Five joints in every hand, the last one in each finger and in the thumb, turn on a hardened, ground pin 2.97 mm across. Please design the bearing between that pin and the aluminium tip core.

The core's bore is 4.0 mm, and the core is 5.5 mm wide in the fingers and 8 mm in the thumb. It sits in the middle of a fork with 8.6 mm between its faces. The bearing should keep the core from rubbing on the fork. In the fingers, the tip shell's two lugs also rest on the bearing's outside, 2.9 to 4.05 mm either side of the middle.

The worst load is 540 N, standing still. In use the joint swings up to 87° and back, a million times, with little grease and some dust. That makes 5,000 a year, one design for all.

Only 0.5 mm of wall fits between a 3 mm pin and a 4 mm bore, and the motion is slow and back and forth. A plain bush of phosphor bronze suits that; rolling bearings would not fit.

It is 8.4 mm long, wider than either core, so its ends meet the fork first, with 0.1 mm of play a side. The length also gives the shell's lugs their seat and keeps the pressure low: 540 / (2.97 × 8.4) = 22 MPa.

I turn it from bar and ream the bore to 3.0 mm, for 0.03 mm of running play. The outside is 3.97 mm and is bonded in. A press fit would close the bore through so thin a wall. One end tapers over 0.3 mm to lead it into the core.

CAD program (CadQuery, mm):

```python
"""Pin bush. Z runs along the pin from the tapered end, so the middle of the joint is at z = 4.2."""

import cadquery as cq

BOND = 0.03
LEAD_IN = 0.3
PIN_D, PIN_BUSH_D, PIN_BUSH_LENGTH = 3, 4, 8.4  # last joint of each finger and of the thumb


def turned(steps):
    """A round piece on Z, from the (diameter, z) corners of its half section."""
    return (
        cq.Workplane("XZ")
        .polyline([(d / 2, z) for d, z in steps])
        .close()
        .revolve(360, (0, 0), (0, 1))
    )


def bush_steps(outside, length):
    return [(outside - BOND - 0.2, 0), (outside - BOND, LEAD_IN), (outside - BOND, length)]


bore = PIN_D
outside = PIN_BUSH_D
length = PIN_BUSH_LENGTH

result = turned([(bore, 0), *bush_steps(outside, length), (bore, length)])
```
